An infrared obstacle module rides on a turning carrier above our robot's nose, and it needs a housing that also holds it. Datum: the turning axis on the carrier's flat top, x forward, z up.

The carrier takes two 2.2 mm screws at (0, ±13). The module's board is 31 x 14 x 1.6 mm, from x = -26.5 to 4.5, with its top at z = 3. Its 3 mm hole is at x = -15.2; a 2 x 8 screw comes up through it, with a 1.8 mm thick wire clip between its head and the board. Two 5 mm diodes at y = ±3.4 reach forward to x = 13.6.

A trimmer, 6.8 mm square at (-8, -3), stands up to z = 7.8 and must be adjustable. The three pins at x = -21 rise to z = 7.9 and point backwards. Two indicator lamps at (-15.2, ±5.2) should be visible.

Keep the top below z = 15 and everything within 40 mm of the axis. Handled by pupils; 25 a year.

The module goes in from below, so the cover is a shell with an open underside: 42.5 mm long, 20 wide and 8 high, with a 1.2 mm roof. Inside, a 14.4 mm wide channel fits the board. Ahead of the board it widens to 17 mm for the diodes, whose tips stand 1.4 mm out of the front.

A 5 mm boss hangs from the roof to z = 3, and the single screw pulls the board up against it. The screw's hole is open at the top: with the wire clip in place the tip ends at z = 7.6, inside the roof, but without the clip it would stand 1.4 mm out. The trimmer and pins are taller than the inside, so the roof has an 8 x 8.6 mm window and a 10 mm notch at the tail. Two 2 mm holes show the lamps.

The carrier's screws lie outside the shell, so a flange 32 mm wide and 1.8 thick takes them. It also has two spare 2 mm holes.

I print it in PLA on the flange. The roof needs support, which comes out through the open underside.

The model, in CadQuery:

```python
"""Sensor cover."""

import cadquery as cq

RIGHT, LEFT = -1, 1
SIDES = (RIGHT, LEFT)
CLEAR_D = 2.5
SMALL_PILOT_D = 1.6
FIT = 0.2  # play round the module's board
LEAD_IN = 0.4
COVER_REAR, COVER_FRONT, COVER_W, COVER_H, COVER_WALL, COVER_ROOF = -30.3, 12.2, 20, 8, 1.5, 1.2
COVER_TAIL_R, COVER_EDGE_R = 2, 1
FLANGE_W, FLANGE_T, EAR_Y, SPARE_HOLE_X = 32, 1.8, 13, -21
PIN_NOTCH_W, PIN_NOTCH_X = 10, -19
WINDOW_AT, WINDOW_SIZE = (-8, -2.4), (8, 8.6)
MOUNT_X, PEEP_Y, PEEP_D = -15.2, 4.9, 2
MOUNT_BOSS_D = 5
SENSOR_REAR, SENSOR_L, SENSOR_W, SENSOR_T, SENSOR_H = -26.5, 31, 14, 1.6, 1.4  # LM393 obstacle module
COVER_PILOTS = [([(MOUNT_X, 0, SENSOR_H + SENSOR_T)], (0, 0, 1), SMALL_PILOT_D, COVER_H - SENSOR_H - SENSOR_T)]


def pilot_holes(body, groups):
    """Cuts the pilot holes, each with its lead-in, into the body."""
    for mouths, way, d, depth in groups:
        for at in mouths:
            mouth, axis = cq.Vector(*at), cq.Vector(*way)
            body = body.cut(cq.Workplane(obj=cq.Solid.makeCylinder(d / 2, depth, mouth, axis)))
            body = body.cut(cq.Workplane(obj=cq.Solid.makeCone(d / 2 + 0.2, d / 2, 0.2, mouth, axis)))
    return body


length, mid = COVER_FRONT - COVER_REAR, (COVER_FRONT + COVER_REAR) / 2
room_h, board_end = COVER_H - COVER_ROOF, SENSOR_REAR + SENSOR_L

cover = (
    cq.Workplane("XY", origin=(mid, 0, 0))
    .box(length, COVER_W, COVER_H, centered=(True, True, False))
    .faces(">Z").edges("<X").fillet(COVER_TAIL_R)
)
cover = (
    cover.edges()
    .filter(lambda e: e.Center().z > COVER_H - COVER_TAIL_R and abs(e.Center().y) > COVER_W / 2 - 0.1)
    .fillet(COVER_EDGE_R)
)
cover = cover.faces(">X").edges("not <Z").chamfer(LEAD_IN)

flange = (
    cq.Workplane("XY", origin=(mid, 0, 0))
    .rect(length, FLANGE_W)
    .extrude(FLANGE_T)
    .edges("|Z").fillet(1.5)
)
cover = cover.union(flange)

# open below; wide at the diodes, close round the board
diode_room = (
    cq.Workplane("YZ", origin=(board_end, 0, 0))
    .rect(COVER_W - 2 * COVER_WALL, 2 * room_h)
    .extrude(COVER_FRONT - board_end)
    .edges("|X").fillet(1.5)
)
board_room = (
    cq.Workplane("XY", origin=((SENSOR_REAR - FIT + COVER_FRONT) / 2, 0, 0))
    .rect(COVER_FRONT - SENSOR_REAR + FIT, SENSOR_W + 2 * FIT)
    .extrude(room_h)
)
cover = cover.cut(diode_room).cut(board_room)

# the module is screwed up against this boss
boss = (
    cq.Workplane("XY", origin=(MOUNT_X, 0, SENSOR_H + SENSOR_T))
    .circle(MOUNT_BOSS_D / 2)
    .extrude(room_h - SENSOR_H - SENSOR_T)
)
cover = cover.union(boss)

# for the header
pin_notch = (
    cq.Workplane("XY", origin=(COVER_REAR, 0, 0))
    .rect(2 * (PIN_NOTCH_X - COVER_REAR), PIN_NOTCH_W)
    .extrude(COVER_H)
)
# for the trimmer
window = (
    cq.Workplane("XY")
    .center(*WINDOW_AT)
    .rect(*WINDOW_SIZE)
    .extrude(COVER_H)
    .edges("|Z").fillet(0.5)
)
# over the two indicator lamps
peep_holes = (
    cq.Workplane("XY")
    .pushPoints([(MOUNT_X, side * PEEP_Y) for side in SIDES])
    .circle(PEEP_D / 2)
    .extrude(COVER_H)
)
ear_holes = (
    cq.Workplane("XY")
    .pushPoints([(0, side * EAR_Y) for side in SIDES])
    .circle(CLEAR_D / 2)
    .extrude(COVER_H)
)
spare_holes = (
    cq.Workplane("XY")
    .pushPoints([(SPARE_HOLE_X, side * EAR_Y) for side in SIDES])
    .circle(PEEP_D / 2)
    .extrude(COVER_H)
)
cover = cover.cut(pin_notch).cut(window).cut(peep_holes).cut(ear_holes).cut(spare_holes)

result = pilot_holes(cover, COVER_PILOTS)
```
